A plain rod goes out with every rod lock, 500 a year. The lock grips it at standstill and otherwise lets it slide.
- Lock: 130 mm long from front face to rear face. The rod must stand at least 60 mm out in front and 30 mm out behind.
- Bushes: two, polymer, for a 32 h8 shaft, centred 52.5 mm in front of the lock's upright axis and 43 mm behind it.
- Wiper at the front: its lip is 31.6 mm across when free, and the rod is pushed in through it.
- Bronze jaws grip within about 19 mm of the upright axis, at an average 270 MPa. Under full load the grip of either jaw begins about 2.5 mm from that axis.
- Load: 7.5 kN static along the rod, either way. The gripping jaw also applies a bending couple of 383 N m, which the bushes take.

The surface must stay smooth and unmarked after repeated gripping.

Repeated gripping at 270 MPa would mark a soft bar, and marks would then wear the bushes and wiper. I therefore use hardened, ground shafting, bought to 32 h8, so the running surface needs no further work.

Strength is not critical. The bushes are 95.5 mm apart and answer the 383 N m couple with 4.0 kN each. At most about 55 mm from a bush, that bends the rod with about 220 N m, or 68 MPa on a 32 mm section.

The length is 240 mm: 130 mm inside the lock, 75 mm in front and 35 mm behind.

Both ends are faced and chamfered by 1.5 mm on the lathe. The end face is then 29 mm across, so it enters the 31.6 mm wiper lip without cutting it and finds its way through the jaws. Both ends are alike, so the rod can go in either way round.

The part in build123d (millimetres):

```python
"""Rod. Z runs along it from its front end, which lies 152.5 mm in front of the lock's upright axis."""

from build123d import *

ROD_D = 32
ROD_L = 240
ROD_CHAMFER = 1.5
UP = (Align.CENTER, Align.CENTER, Align.MIN)

with BuildPart() as rod:
    Cylinder(ROD_D / 2, ROD_L, align=UP)
    chamfer(rod.edges().filter_by(GeomType.CIRCLE), ROD_CHAMFER)

result = rod.part
```
